A cable chain runs up beside the mast of a palletizing robot in a sheet-metal tray. Tabs tie the tray to the mast's column.

- The column's side face is the datum. The tray is 75 mm wide, and its centreline lies 102.5 mm out from that face.
- The tray's back lies in one plane with the column's back, and the space behind both is free.
- At the lowest tab, the chain's end is held by two M6 screws, 14 mm either side of the tray's centreline. They reach 6 mm past the tray's back. The tray has holes for these two screws only.
- Tray, chain and cables weigh about 15 kg. The mast speeds up sideways at 2.5 m/s².
- Four tabs to a mast, all alike: 480 a year.

Since the column's back and the tray's back share a plane, a flat strip behind both joins them without a bend. It is laser-cut from S235 and welded to each.

The strip is 195 x 50 mm. It laps 60 mm onto the column for the weld and stops 5 mm short of the tray's outer edge, which leaves a ledge for the seam there.

Weight and sideways acceleration both act in the plane of the plate, where it is stiff. Even if one tab carried all 15 kg, 150 N x 102.5 mm over 2,500 mm³ is only 6 MPa. The thread sets the thickness: 6 mm gives the M6 screws six turns.

All four tabs get the two holes, though only the lowest uses them. One part is simpler to stock than two. Only the lowest tab is tapped, after welding and through the tray's holes; at the other three the tray's floor covers the holes.

The model, in CadQuery:

```python
"""Tray tab, drawn from the tray's centreline, x = 0.

The column's side face is at x = 102.5, y points up, and the face z = 6 lies on tray and column.
"""

import cadquery as cq

COLUMN_TUBE_H = 80
COLUMN_Y = 220
MAST_HALF = COLUMN_Y + COLUMN_TUBE_H / 2
CHAIN_BOLTS = 28
TRAY_W = 75
LIFT_TRAY_Y = -362.5
TAB_H = 50
TAB_T = 6
TAB_LAP = 60


def chain_bolts(along):
    """The two holes of a chain's end link: across the chain, and along it."""
    return [(side * CHAIN_BOLTS / 2, along) for side in (-1, 1)]


def make_tray_tab():
    x0, x1 = 5 - TRAY_W / 2, TAB_LAP - MAST_HALF - LIFT_TRAY_Y
    return (
        cq.Workplane("XY")
        .box(x1 - x0, TAB_H, TAB_T, centered=(False, True, False))
        .translate((x0, 0, 0))
        .edges("|Z")
        .fillet(3)
        .faces(">Z")
        .workplane(origin=(0, 0, 0))
        .pushPoints(chain_bolts(0))
        .hole(6)
    )


result = make_tray_tab()
```
